Plug housing on the back of a hot-swap power module; it meets a floating socket in the shelf, blind.
- Contacts, from the housing's centre: eight of 2.4 mm at x ±4.2, z ±19.7 and ±28.1; twenty-one of 1.0 mm in three columns and seven rows at a pitch of 4.3.
- Mains uses the lower large contacts, and low-voltage signals the small ones.
- The socket has two guide blades that fit slots of 13 × 3.6, centred at x/z −13.8/26.7 and 13.8/−26.7. It must not mate upside down.
- Mating face 30.5 mm from the circuit board behind; mounting seat 6 mm from that board, with an 18 × 66.5 opening.
- Two screws with 10 mm shoulders at z ±42; allow 0.5 mm float each way.
- 300 N inward, 100 N outward.
- 35 A per large contact, 250 V, flame-retardant.
- 20,000 a year; we have no moulding tools.

With the contact pattern fixed and no moulding of our own, this is a catalogue drawer connector in glass-filled PBT, V0 grade.

Its body is 17 × 65.5 mm and passes the seat's opening with 0.5 mm to spare all round. A 24.5 × 91.5 flange, 3.5 thick, takes the inward push on the seat. Open forks 11 mm wide at its ends give the 10 mm shoulders their float.

Each large contact has its own 6.9 mm cavity, 12 mm deep, and the small ones share a recess. The walls between them lengthen the surface path from mains to signals and keep fingers off the mains pins. The small ones' recess, 14.2 × 30.5 mm, does admit a fingertip, but it holds only low-voltage signals.

Two diagonal ears hold the slots for the guide blades, and taper over their last 5.5 mm to find the socket. Diagonal ears alone would still fit after half a turn. A key in each slot therefore lies above the middle; turned over, both would lie below and block the blades.

The model, in FreeCAD:

```python
"""Connector, drawn with its mating face up: y here is the brief's z, and z is the distance from the circuit board."""

import FreeCAD as App
import Part
from FreeCAD import Vector

PLUG_BODY, PLUG_FLANGE, PLUG_HEIGHT = (17, 65.5), (24.5, 91.5), 30.5
PLUG_SEAT, FORK_THICK = 6, 3.5  # from the board to the flange, and the flange's thickness
EAR_X, EAR_Z, EAR_LENGTH = 13.8, 26.7, 16.5
FORK_Z = 42
FORK_WIDTH = 11
POWER_PITCH, POWER_ROW, POWER_PIN = 8.4, 19.7, 2.4
SIGNAL_PITCH, SIGNAL_PIN = 4.3, 1
WAYS = dict(enumerate(
    [(side * POWER_PITCH / 2, z) for z in (POWER_ROW + POWER_PITCH, POWER_ROW) for side in (1, -1)]
    + [(column * SIGNAL_PITCH, row * SIGNAL_PITCH) for row in range(3, -4, -1) for column in (1, 0, -1)]
    + [(side * POWER_PITCH / 2, -z) for z in (POWER_ROW, POWER_ROW + POWER_PITCH) for side in (1, -1)], 1))
power = [at for n, at in WAYS.items() if not 5 <= n <= 25]
signal = [at for n, at in WAYS.items() if 5 <= n <= 25]


def centred_box(width, length, height, x=0, y=0, z=0):
    return Part.makeBox(width, length, height, Vector(x - width / 2, y - length / 2, z))


def upright_edges(shape):
    return [e for e in shape.Edges if abs(e.tangentAt(e.FirstParameter).z) > 0.99]


def slot_wire(length, width, x, y, z):
    """Round-ended slot, long in y."""
    r, s = width / 2, (length - width) / 2
    a, b = Vector(x - r, y - s, z), Vector(x - r, y + s, z)
    c, d = Vector(x + r, y + s, z), Vector(x + r, y - s, z)
    return Part.Wire([
        Part.LineSegment(a, b).toShape(),
        Part.Arc(b, Vector(x, y + s + r, z), c).toShape(),
        Part.LineSegment(c, d).toShape(),
        Part.Arc(d, Vector(x, y - s - r, z), a).toShape(),
    ])


def slot(length, width, height, x=0, y=0, z=0):
    return Part.Face(slot_wire(length, width, x, y, z)).extrude(Vector(0, 0, height))


def cylinders(points, radius, height, z=0):
    return [Part.makeCylinder(radius, height, Vector(x, y, z)) for x, y in points]


ears = [
    (Vector(-EAR_X, EAR_Z, 0), 0, 1),
    (Vector(EAR_X, -EAR_Z, 0), 180, -1),
]  # both keys lie above the middle of their slots
flange_from, flange_to, ear_shoulder = PLUG_SEAT, PLUG_SEAT + FORK_THICK, PLUG_HEIGHT - 5.5

housing = centred_box(*PLUG_BODY, PLUG_HEIGHT)
housing = housing.makeFillet(1.5, upright_edges(housing))
flange = centred_box(*PLUG_FLANGE, flange_to - flange_from, z=flange_from)
flange = flange.makeChamfer(3.5, upright_edges(flange))
flange = flange.cut([
    slot(2 * FORK_WIDTH, FORK_WIDTH, flange_to - flange_from, 0, side * (FORK_Z + FORK_WIDTH / 2), flange_from)
    for side in (-1, 1)
])
housing = housing.fuse(flange)

for origin, turn, up in ears:
    block = centred_box(6, EAR_LENGTH - 3.5, PLUG_HEIGHT - flange_from - 1.5, 3, -0.5, flange_from)
    shoulder = slot(EAR_LENGTH + 0.5, 8, ear_shoulder - flange_from, -0.8, 0, flange_from)
    tip = Part.makeLoft([
        slot_wire(EAR_LENGTH + 0.5, 8, -0.8, 0, ear_shoulder),
        slot_wire(EAR_LENGTH, 6.3, 0, 0, PLUG_HEIGHT),
    ], True)
    for part in (block, shoulder, tip):
        housing = housing.fuse(part.rotated(Vector(0, 0, 0), Vector(0, 0, 1), turn).translated(origin))

    # the socket's guide blade enters here, past a key
    key = Part.makeCylinder(1.1, PLUG_HEIGHT - flange_to, Vector(2.2, 2 * up, flange_to))
    guide = slot(13, 3.6, PLUG_HEIGHT - flange_to, z=flange_to).cut(key)
    housing = housing.cut(guide.rotated(Vector(0, 0, 0), Vector(0, 0, 1), turn).translated(origin))

pocket = centred_box(14.2, 30.5, 12, z=PLUG_HEIGHT - 12)
housing = (
    housing
    .cut(pocket.makeFillet(1, upright_edges(pocket)))
    .cut(cylinders(power, 3.45, 12, PLUG_HEIGHT - 12))
    .cut(cylinders(power, POWER_PIN / 2, PLUG_HEIGHT))
    .cut(cylinders(signal, SIGNAL_PIN / 2, PLUG_HEIGHT))
)

result = housing.removeSplitter()
Part.show(result)
```
